This left wall of a robot's welded, watertight hull closes a folded floor sheet whose outside runs, in mm forward and up from the glass under the rear track axle, through (-100,166), (-100,62), (-58,62), (-38,18), (400,18), (440,62), (490,62) and (490,166); an 8 mm foam seal lies on its top, 6 mm inside the outer face. It holds a track carrier (M5 at (-25,120), (198,88), (400,88), (425,62); M8 at (125,56), (271,56)), a 40 mm housing nose at (0,51) with four M5 on a 50 mm circle at 45° to the horizontal, frame members (M5 at x 72, 246, 455, z 115 and 135), a sensor bracket (M4 at (-91,93), (-73,93)), an M12 gland at (-82,112) and, on top, a block (M4 at x 386 and 421, 9 mm inside the outer face). The belt pulls the carrier with 500 N, 60 mm outboard; 200 a year.

The wall must weld tight and keep many bolted parts in line. I cut it by laser from 2 mm 5052-H32, which bends and welds well, so all the holes in its face come from one flat blank.

The top edge is bent inwards once, with a 2 mm inside radius, to a rim 15 mm wide. That leaves 11 mm of flat for the 8 mm seal, stiffens the edge, and gives the block's two screws something to pass through.

The outline follows the outside of the floor sheet, bends included, and the wall covers that sheet's edge. The seam then lies on an outside corner where a torch reaches it. The housing's hole is 40.3 mm for a 40 mm nose.

The belt's 500 N × 60 mm = 30 N m comes in through the carrier's spread-out bolts, not at one point. Powder coating follows welding.

CAD program (CadQuery, mm):

```python
"""Tub side left."""

import math
import cadquery as cq

CLEAR = {3: 3.4, 4: 4.5, 5: 5.5, 6: 6.6, 8: 8.5}  # clearance holes
CELL = 20
GLAND_HOLE = 12.2
SHEET, BEND = 2, 2  # aluminium sheet and its inside radius
REAR, FRONT, TUB_Y = -100, 490, 142
TUB_TOP, TUB_END_Z, TUB_RIM = 166, 62, 15
BELLY, BELLY_X, SLOPE_X = 18, (-38, 400), (-58, 440)
TUB_OUTLINE = [(REAR, TUB_TOP), (REAR, TUB_END_Z), (SLOPE_X[0], TUB_END_Z), (BELLY_X[0], BELLY), (BELLY_X[1], BELLY), (SLOPE_X[1], TUB_END_Z), (FRONT, TUB_END_Z), (FRONT, TUB_TOP)]
TUB_SIDE_FOLD = [(TUB_Y, BELLY), (TUB_Y, TUB_TOP), (TUB_Y - TUB_RIM, TUB_TOP)]
RAIL_Z = 125
SLOT_Z = (RAIL_Z - CELL / 2, RAIL_Z + CELL / 2)
MEMBER_X = (72, 246, 455)
WHEELBASE, AXLE_Z = 388, 51
CARRIER_BOLTS = [(-25, 120), (198, 88), (400, 88)]
BOGIE_X = (125, 271)
BOGIE_Z = 56
SLIDE_X = (-47, 26)
DRAW_X = WHEELBASE + SLIDE_X[1] + 6
DRAW_L = 10
DRAW_PITCH = 22
DRAW_BOLT = (DRAW_X + DRAW_L / 2, AXLE_Z + DRAW_PITCH / 2)  # goes through the tub and holds the carrier's nose to it
NOSE_D = 40
HOUSING_PCD = 50
NOSE_HOLE = NOSE_D + 0.3
PIVOT_X = 544
ARM_ANGLE = 22
CASE = 152
REAR_SENSOR_X = -82
REAR_SENSOR_SCREWS = [(-9, 93), (9, 93)]
REAR_GLAND_Z = 112
MOTOR_X = PIVOT_X - CASE * math.cos(math.radians(ARM_ANGLE))
ARCH_T = 12
ARCH_Y = TUB_Y - TUB_RIM
ARCH_SCREW = 17.5


def folded_sheet():
    """The bent sheet: web and top rim, over the full length."""
    inner = [(ARCH_Y, TUB_TOP - SHEET), (TUB_Y - SHEET, TUB_TOP - SHEET), (TUB_Y - SHEET, BELLY)]
    return (
        cq.Workplane("YZ", origin=(REAR, 0, 0))
        .polyline(TUB_SIDE_FOLD + inner)
        .close()
        .extrude(FRONT - REAR)
        .edges(cq.selectors.NearestToPointSelector(((REAR + FRONT) / 2, TUB_Y - SHEET, TUB_TOP - SHEET)))
        .fillet(BEND)
        .edges("|X and >Y and >Z")
        .fillet(BEND + SHEET)
    )


def wrapped_body():
    """Side view of a sheet body, with the radii of the sheet that is bent round it."""
    slope_tops = cq.selectors.BoxSelector(
        (SLOPE_X[0] - 1, 0, TUB_END_Z - 1), (SLOPE_X[1] + 1, TUB_Y, TUB_END_Z + 1)
    )
    return (
        cq.Workplane("XZ")
        .polyline(TUB_OUTLINE)
        .close()
        .extrude(-TUB_Y)
        .edges("|Y")
        .edges(slope_tops)
        .fillet(BEND)
        .edges("|Y and (<Z or ((<X or >X) and (not >Z)))")
        .fillet(BEND + SHEET)
    )


def carrier_holes(side):
    """The holes that tub side and carrier share."""
    return (
        side.copyWorkplane(cq.Workplane("XZ", origin=(0, TUB_Y, AXLE_Z)))
        .circle(NOSE_HOLE / 2)
        .cutBlind(TUB_RIM)
        .polarArray(HOUSING_PCD / 2, 45, 360, 4)
        .circle(CLEAR[5] / 2)
        .cutBlind(TUB_RIM)
        .copyWorkplane(cq.Workplane("XZ", origin=(0, TUB_Y, 0)))
        .pushPoints(CARRIER_BOLTS + [DRAW_BOLT])
        .circle(CLEAR[5] / 2)
        .cutBlind(TUB_RIM)
        .pushPoints([(x, BOGIE_Z) for x in BOGIE_X])
        .circle(CLEAR[8] / 2)
        .cutBlind(TUB_RIM)
    )


def make_tub_side_left():
    side = carrier_holes(folded_sheet().intersect(wrapped_body()))
    return (
        side.copyWorkplane(cq.Workplane("XZ", origin=(0, TUB_Y, 0)))
        .pushPoints([(x, z) for x in MEMBER_X for z in SLOT_Z])
        .circle(CLEAR[5] / 2)
        .cutBlind(TUB_RIM)
        .pushPoints([(REAR_SENSOR_X + x, z) for x, z in REAR_SENSOR_SCREWS])
        .circle(CLEAR[4] / 2)
        .cutBlind(TUB_RIM)
        .pushPoints([(REAR_SENSOR_X, REAR_GLAND_Z)])
        .circle(GLAND_HOLE / 2)
        .cutBlind(TUB_RIM)
        .copyWorkplane(cq.Workplane("XY", origin=(MOTOR_X, ARCH_Y + ARCH_T / 2, TUB_TOP)))
        .pushPoints([(-ARCH_SCREW, 0), (ARCH_SCREW, 0)])
        .circle(CLEAR[4] / 2)
        .cutBlind(-SHEET)
    )


result = make_tub_side_left()
```
